This shaft turns a coupling's torque into thrust on a rack. Two per machine, 300 a year.

All positions run along the axis from the gearbox's outer face.
- Two sealed 6202 bearings (15 x 35 x 11 mm) sit at 3 to 14 mm and 42 to 53 mm.
- The rack is hardened, module 2, 20°, 25 mm wide and centred at 28 mm. The middle line of its teeth is 15 mm from the shaft's axis.
- One turn must move the rack by 88 mm.
- A clamping hub with a 14 mm bore and a 5 mm key sits at 81 to 99 mm.
- The shaft goes in endwise, through the 35 mm bearing bore.

Torque is 28 Nm continuous, 49 Nm peak and 72 Nm when a brake closes in motion. Speed is up to 137 rpm. The mesh is greased. Backlash is set by moving the shaft.

A travel of 88 mm a turn at module 2 means 14 teeth. The rack's line lies 1 mm beyond the 14 mm pitch radius, so the teeth get a profile shift of 0.5, which also prevents undercut.

The brake decides the strength: 72 Nm / 14 mm = 5,140 N. With the load on one tip and a form factor of 4.4, root stress is 5,140 x 4.4 / (25 x 2) = 452 MPa. That calls for 16MnCr5, case hardened.

The tip diameter is 34 mm, so the shaft passes the 35 mm bore. The teeth are 26 mm wide. A 20 mm shoulder, 1 mm long, on each side bears on the inner ring and keeps the teeth off the standing outer ring. It lies below the 25 mm root circle, so the hob runs out freely.

The 14 mm end has a closed keyway 3 mm deep. On the remaining 11 mm, 72 Nm gives 275 MPa of shear. The shaft is turned, milled, hobbed and hardened, and its seats are ground.

CAD program (FreeCAD, mm):

```python
"""Pinion shaft."""

import math
import FreeCAD as App
import Part
from FreeCAD import Vector

lead_in = 0.5
module, pinion_teeth, pinion_shift, pinion_face, backlash = 2, 14, 0.5, 26, 0.08
pinion_radius = module * pinion_teeth / 2
rack_line = pinion_radius + pinion_shift * module  # from the pinion's axis to the middle line of the rack's teeth
pinion_tip = rack_line + module
gear_width = 56
sleeve_lip = 3
small_bearing = (15, 35, 11)
coupling_span = (81, 126)
coupling_hub = 18
coupling_seat = 14
pinion_span, pinion_shoulder = (sleeve_lip, coupling_span[0] + coupling_hub), 20
pinion_key = (5, 5, 14, 90)


def both(size, middle=0.0):
    return (middle - size / 2, middle + size / 2)


def turned(profile):
    """A body about z from corners (radius, z)."""
    corners = [Vector(0, r, z) for r, z in profile]
    face = Part.Face(Part.makePolygon(corners + corners[:1]))
    return face.revolve(Vector(0, 0, 0), Vector(0, 0, 1), 360)


def stepped(steps, bore=0.0):
    """The profile of a shaft or bore from (diameter, from, to)."""
    return [(bore / 2, steps[0][1]), *((d / 2, z) for d, a, b in steps for z in (a, b)), (bore / 2, steps[-1][2])]


def cut_teeth(body, m, teeth, play, span, shift=0.0):
    """Involute gaps, 20 degrees, about z; a tooth points along +x."""
    pressure, pitch = math.radians(20), m * teeth / 2
    base, root, tip = pitch * math.cos(pressure), pitch + (shift - 1.25) * m, pitch + (shift + 1.1) * m

    def flank(r, side):
        roll = math.acos(min(base / r, 1))
        half = (math.pi * m / 2 - 2 * shift * m * math.tan(pressure) + play) / (2 * pitch) + math.tan(roll) - roll - math.tan(pressure) + pressure
        return Vector(r * math.cos(half), side * r * math.sin(half), span[0])

    radii = [base + (tip - base) * k / 4 for k in range(5)]
    rising, falling = Part.BSplineCurve(), Part.BSplineCurve()
    rising.interpolate([flank(r, 1) for r in radii])
    falling.interpolate([flank(r, -1) for r in reversed(radii)])
    outside = Vector(tip + m, 0, span[0])
    outline = [
        rising,
        Part.LineSegment(flank(tip, 1), outside),
        Part.LineSegment(outside, flank(tip, -1)),
        falling,
        Part.LineSegment(flank(base, -1), flank(root, -1)),
        Part.LineSegment(flank(root, -1), flank(root, 1)),
        Part.LineSegment(flank(root, 1), flank(base, 1)),
    ]
    face = Part.Face(Part.Wire([curve.toShape() for curve in outline]))
    gap = face.extrude(Vector(0, 0, span[1] - span[0]))
    gaps = [gap.rotated(Vector(0, 0, 0), Vector(0, 0, 1), (180 + 360 * k) / teeth) for k in range(teeth)]
    return body.cut(gaps)


def keyway(key, shaft_d):
    """DIN 6885 A, on the +x side of a shaft along z."""
    width, height, length, z = key
    floor = shaft_d / 2 - (height + 1) / 2
    y = width / 2
    low, high = both(length - width, z)
    outline = [
        Part.LineSegment(Vector(floor, y, low), Vector(floor, y, high)),
        Part.Arc(Vector(floor, y, high), Vector(floor, 0, high + y), Vector(floor, -y, high)),
        Part.LineSegment(Vector(floor, -y, high), Vector(floor, -y, low)),
        Part.Arc(Vector(floor, -y, low), Vector(floor, 0, low - y), Vector(floor, y, low)),
    ]
    face = Part.Face(Part.Wire([curve.toShape() for curve in outline]))
    return face.extrude(Vector(height, 0, 0))


gear_middle = gear_width / 2


def shaft_profile(steps, lead):
    """A stepped shaft with a lead-in at both ends."""
    corners = stepped(steps)[1:-1]
    (r0, z0), (r1, z1) = corners[0], corners[-1]
    return [(r0 - lead, z0), (r0, z0 + lead), *corners[1:-1], (r1, z1 - lead), (r1 - lead, z1)]


journal = small_bearing[0] + 0.01
pinion_seats = (sleeve_lip, gear_width - sleeve_lip - small_bearing[2])
pinion_teeth_span = both(pinion_face, gear_middle)
pinion_steps = [
    (journal, pinion_span[0], pinion_seats[0] + small_bearing[2]),
    (pinion_shoulder, pinion_seats[0] + small_bearing[2], pinion_teeth_span[0]),
    (2 * pinion_tip, *pinion_teeth_span),
    (pinion_shoulder, pinion_teeth_span[1], pinion_seats[1]),
    (journal, pinion_seats[1], pinion_seats[1] + small_bearing[2] + 1),
    (coupling_seat, pinion_seats[1] + small_bearing[2] + 1, pinion_span[1]),
]
pinion_profile = shaft_profile(pinion_steps, lead_in)

part = turned([(0, pinion_span[0]), *pinion_profile, (0, pinion_span[1])])
part = cut_teeth(part, module, pinion_teeth, backlash, pinion_teeth_span, pinion_shift)
part = part.cut(keyway(pinion_key, coupling_seat))

result = part
Part.show(result)
```
